A floor robot's drive wheel and its last gear share one shaft, which turns in the gearbox. Positions run along the axis from the gearbox's inner face, positive toward the gears.
- Carry a plastic wheel hub from -19 to -6 mm; the tyre's middle is at -11.
- Run in two oiled bronze bushes: bore 5.05 from -5.7 to 2.3, and bore 4.05 from 12.8 to 16.8.
- Carry a plastic gear hub from 2.6 to 12.5. The bores of both hubs can follow the shaft.
- Go in from the wheel's side; the gear is fitted afterwards from the other.
- Pass 1.0 N m at peak from gear to wheel, and bear 45 N at the tyre, at 83 rpm.
- Withstand damp floors and dust.
- 200,000 a year.

Assembly from one side means that the diameters must fall from the wheel outward: 6, 5, 4.6 and 4 mm. Each bush and the gear then slide over everything ahead of their seats. At 200,000 a year, heading from wire forms these steps without chips. Only the two journals are ground.

The 6 and 4.6 mm seats are knurled, because a smooth press fit in plastic would creep loose under reversing torque. The program draws them plain, so the drawing must call for the knurls: straight, and raised 0.08 mm a side to 6.16 and 4.76 mm over the ridges. The smaller one still passes the 5.05 mm bush. The 6 mm shoulder and the gear's hub each stand 0.3 mm off the inner bush, which gives the shaft its end play.

The torque stresses the 4.6 mm section most: 16 x 1,000 / (π x 4.6³) = 52 MPa of shear. Bending adds about 32 MPa there. Together that is some 96 MPa, against about 205 MPa yield for 304, which also resists the damp. The 4 mm journal carries no torque. Both ends are chamfered: the 6 mm end to start the press into the wheel hub, the 4 mm end to find its way into bushes and gear. The gear's press starts at the square 4.6 mm shoulder, so the gear's bore needs a lead-in at its mouth.

The part in CadQuery (millimetres):

```python
"""Wheel shaft. Knurled for hub and gear, ground for the two bushes. The knurls are not drawn."""

import cadquery as cq

SHAFT_STEPS = [(6, -19, -6), (5, -6, 2.6), (4.6, 2.6, 12.5), (4, 12.5, 16.3)]  # diameter, from, to


def turned(points):
    """A profile (radius, z) revolved about z."""
    return cq.Workplane("XZ").polyline(points).close().revolve(360, (0, 0), (0, 1))


steps = [corner for d, start, end in SHAFT_STEPS for corner in ((d / 2, start), (d / 2, end))]
(r0, z0), (r1, z1) = steps[0], steps[-1]

result = turned([(0, z0), (r0 - 0.5, z0), (r0, z0 + 0.5), *steps[1:-1], (r1, z1 - 0.4), (r1 - 0.4, z1), (0, z1)])
```
